A thumb drags this button backward to open a lighter's lid, with up to 15 N, and may press down with 50 N. The same part has to hold the lid, 0.6 mm sheet, to the yoke below it, 0.76 mm sheet, through a 2.5 mm hole in both. A 1.2 mm peg on the yoke, in a hole of its own in the lid, keeps the lid from turning about the button. The lid lands hard on its stop at each of 10,000 openings, which tries to pull the two sheets apart. Under the yoke's sheet, its side walls begin 1.84 mm to the left and 2.84 mm to the right of the hole's centre, with an inside bend of 0.61 mm, and a spark wheel turns 0.79 mm below the sheet. The flame is near enough to rule out solder and glue. Quantity: 20,000 a year.

Grip and joint can be one piece if the button is itself a rivet. It is cold-headed in C260 brass, which is soft enough to set. The head is 6.4 mm wide and 1.2 mm high, with three round ridges, 0.3 mm high, that stop the thumb from slipping whichever way it pulls.

The stud is 2.4 mm thick and passes through both sheets, 1.36 mm together. Under the yoke it is set to a tail 3.4 mm wide. A wide tail matters here: it takes the pull of each landing close to the yoke's side walls, where the sheet is stiff, instead of at the edge of the hole. On the left it reaches into the bend and takes its form as it is riveted. The tail is 0.55 mm high, which leaves 0.24 mm to the spark wheel.

The part in FreeCAD (millimetres):

```python
"""Thumb button. The stud is drawn as riveted under the yoke's web, where its tail takes the form of the left bend."""

import math

import FreeCAD as App
import Part
from FreeCAD import Vector

PLAY = 0.1
LID_T = 0.6
BUTTON_D, BUTTON_H, RIDGE_H, RIDGES = 6.4, 1.2, 0.3, 3
BUTTON_STUD, BUTTON_TAIL_D, BUTTON_TAIL_H = 2.4, 3.4, 0.55  # the wide tail hands the lid's landing to the web close by the ears
TAIL_R = 0.3
YOKE_T, EAR_LEFT = 0.76, -2.6
YOKE_BEND = 0.61
BUTTON = [(BUTTON_STUD / 2, 0), (BUTTON_D / 2, 0),
          *[(BUTTON_D / 2 * (1 - k / (2 * RIDGES)), BUTTON_H - RIDGE_H * (1 - k % 2)) for k in range(2 * RIDGES + 1)]]


def make_profile(points, arc_middle, y=0):
    """A face in the XZ plane at y: a polyline through the points, closed by an arc from the last to the first."""
    points = [Vector(x, y, z) for x, z in points]
    middle = Vector(arc_middle[0], y, arc_middle[1])
    arc = Part.Arc(points[-1], middle, points[0]).toShape()
    return Part.Face(Part.Wire(Part.makePolygon(points).Edges + [arc]))


def make_web():
    """The yoke's web around the stud, with the inside of its left bend."""
    left = EAR_LEFT + YOKE_T
    sag = YOKE_BEND * (1 - math.sqrt(0.5))
    web = make_profile(
        [
            (left, under - YOKE_BEND),
            (left, -LID_T),
            (-left, -LID_T),
            (-left, under),
            (left + YOKE_BEND, under),
        ],
        (left + sag, under - sag),
        -BUTTON_TAIL_D,
    ).extrude(Vector(0, 2 * BUTTON_TAIL_D, 0))
    hole = Part.makeCylinder((BUTTON_STUD + PLAY) / 2, -2 * under, Vector(0, 0, 2 * under))
    return web.cut(hole)


under = -LID_T - YOKE_T
bottom = under - BUTTON_TAIL_H
tail_sag = TAIL_R * (1 - math.sqrt(0.5))
button = make_profile(
    [
        (BUTTON_TAIL_D / 2, bottom + TAIL_R),
        (BUTTON_TAIL_D / 2, under),
        (BUTTON_STUD / 2, under),
        *BUTTON,
        (0, bottom),
        (BUTTON_TAIL_D / 2 - TAIL_R, bottom),
    ],
    (BUTTON_TAIL_D / 2 - tail_sag, bottom + tail_sag),
).revolve(Vector(0, 0, 0), Vector(0, 0, 1), 360)
button = button.cut(make_web())

result = button
Part.show(result)
```
